Large first gear of a model car's drive, and the middle of its slipping clutch.

- Pinion: 18 teeth, module 0.5, 20°, 4 mm wide; centre distance 19.5 mm, adjustable by 0.7 mm each way
- Reduction wanted: 3.3 to 1
- Shaft: 3.99 mm with two flats, on which this gear turns freely when the clutch slips
- Clutch: a friction pad on each side, 20 mm outside, 10 mm inside and 0.5 mm thick, glued to this gear; a 20 mm steel plate presses on each with 10 N
- The plates turn with the shaft
- Cover: 16 mm radius round the shaft
- Torque: slips at 0.05 N m; design for 0.1 N m
- About 6,000 rpm at top speed; dust gets in
- 30,000 a year

Sixty teeth give 3.33 to 1 at the nominal centre distance, and their 15.5 mm tip radius clears the cover by 0.5 mm.

At 0.1 N m the tooth force is only 100 / 15 = 6.7 N. A face 3 mm wide bears about 11 MPa, so plain nylon is strong enough, and it runs quietly on a metal pinion. The pinion is 4 mm wide, which leaves 1 mm for errors in its place along the shaft.

The clutch needs flat faces near the gear's middle. A recess 20.4 mm across on each side centres the pads and leaves a 1.5 mm web between them, so the whole stack stays short on the shaft. The rim keeps its full 3 mm to hold the teeth true.

The bore is 4.05 mm, a running fit on the shaft, since the gear turns there only while the clutch slips.

It is injection moulded and fed on the rim, clear of both the friction faces and the teeth.

CAD program (CadQuery, mm):

```python
"""Spur."""

from math import acos, cos, degrees, pi, radians, sin, tan
import cadquery as cq

SIDES = (-1, 1)
CLOSE = 0.05
MR74 = (4, 7, 2.5)
BEARING_D, _, BEARING_W = MR74
MODULE = 0.5
BACKLASH = 0.1
SPUR_Z = 60
SPUR_W = 3
SPUR_WEB = 1.5
SLIPPER_D = 20


def polar(at, r, angle):
    return at[0] + r * cos(radians(angle)), at[1] + r * sin(radians(angle))


def teeth(z):
    """The outline of a 20 degree involute gear with a tooth on +x."""
    pitch = MODULE * z / 2
    base, root, tip = pitch * cos(radians(20)), pitch - 1.25 * MODULE, pitch + MODULE
    roll = lambda r: degrees(tan(acos(min(base / r, 1))) - acos(min(base / r, 1)))
    half = lambda r: degrees((pi * MODULE - BACKLASH) / 4 / pitch) + roll(pitch) - roll(r)
    flank = lambda k, s: [polar((0, 0), r, 360 * k / z + s * half(r)) for r in (root, pitch - MODULE / 4, tip)]
    outline = cq.Workplane("XY").moveTo(*flank(z - 1, 1)[0])
    for k in range(z):
        up, down = flank(k, -1), flank(k, 1)[::-1]
        outline = (
            outline.lineTo(*up[0])
            .threePointArc(up[1], up[2])
            .lineTo(*down[0])
            .threePointArc(down[1], down[2])
        )
    return outline.close()


spur = (
    teeth(SPUR_Z)
    .moveTo(0, 0)
    .circle((BEARING_D + CLOSE) / 2)
    .extrude(SPUR_W / 2, both=True)
)
for s in SIDES:
    recess = (
        cq.Workplane("XY", origin=(0, 0, s * SPUR_WEB / 2))
        .circle((SLIPPER_D + 0.4) / 2)
        .extrude(s * SPUR_W)
    )
    spur = spur.cut(recess)

result = spur
```
